This is the conductor that melts in a 38 kV, 80 A current-limiting fuse. Four work in parallel, two in each sand-filled barrel. Yearly need: 2,000.

**Duty of each**
- 20 A continuously, in 40 °C air outside the barrel.
- Melts within 300 s at a current between 40 and 48 A.
- On a 13 kA fault it must stop the current against 38 kV.

**Fit, measured from the barrel's lower end**
- It lies on a ceramic core with six fins, in notches 6.4 mm wide whose floors are 21 mm from the axis. They follow a helix of 13 turns with 55.4 mm lead, from 32 to 752 mm.
- At both those heights it is joined to a copper tab, 7 mm wide, with its outer face 21 mm from the axis. The fins are 5 mm thick and 60° apart, the first centred 30° round from where the ribbon leaves the lower tab.
- A 4 mm tin-silver preform, melting at 221 °C, is available to trigger on small overloads.

A large fault and a small overload need different triggers in one strip. Fine silver conducts well and doesn't oxidise away in years of heat. The ribbon is 0.1 mm thick and about 4.5 mm wide across its run, perforated flat and then wound.

**Fault.** There are 153 holes of 3.2 mm, each leaving 1.3 × 0.1 mm of silver. These necks melt together and put 153 arcs in series. To force the current down, they must together exceed the crest of the supply, or 38,000 × √2 / 153 = 351 V each. Thirteen turns fit 1.86 m of ribbon between tabs 720 mm apart. 

**Overload.** Holes are 12 mm apart, but seven at mid-length stand at 6 mm. That makes the middle the hottest place, and the solder preform sits there, centred between two holes and clear of the fins. I estimate that it melts at about 43.5 A in 300 s; a test must confirm it.

A straight 7 mm tail at each end lies flat on the tab for spot welding.

The part in CadQuery (millimetres):

```python
"""Fuse element. Z runs up the barrel's axis; Z = 0 is 32 mm above the barrel's lower end."""

import cadquery as cq

FUSE_L = 784
WIND_R = 21
RIBBON_W = 4.9
RIBBON_T = 0.1
TURNS = 13
RIBBON_START = 32
TAIL_L = 7
NECK_HOLE, NECK_STEP, PLAIN = 3.2, 30, 105  # the ribbon melts beside each hole; degrees between them and at its ends
CLOSE_NECKS = [180 * TURNS + k * NECK_STEP for k in (-1, 0, 1)]  # holes at half pitch heat the solder spot on an overload
NECK_PLACES = sorted(angle / (360 * TURNS) for angle in [*range(PLAIN, 360 * TURNS - PLAIN + 1, NECK_STEP), *CLOSE_NECKS])
LEAD = (FUSE_L - 2 * RIBBON_START) / TURNS


def ribbon_helix(turns):
    return cq.Wire.makeHelix(LEAD, turns * LEAD, WIND_R + RIBBON_T / 2)


def section(z=0):
    return cq.Workplane("ZX", origin=(WIND_R + RIBBON_T / 2, 0, z)).rect(RIBBON_W, RIBBON_T)


# Its width counts along the barrel; wound taut and trimmed at the tab, it runs straight from fin to fin
turn = section().sweep(ribbon_helix(1), isFrenet=True)
ribbon = section().extrude(-TAIL_L)
for k in range(TURNS):
    ribbon = ribbon.union(turn.translate((0, 0, k * LEAD)))
ribbon = ribbon.union(section(TURNS * LEAD).extrude(TAIL_L))

necks = []
for p in ribbon_helix(TURNS).positions(NECK_PLACES):
    outward = cq.Vector(p.x, p.y, 0).normalized()
    necks.append(cq.Solid.makeCylinder(NECK_HOLE / 2, 2, p - outward, outward))

result = ribbon.cut(cq.Compound.makeCompound(necks))
```
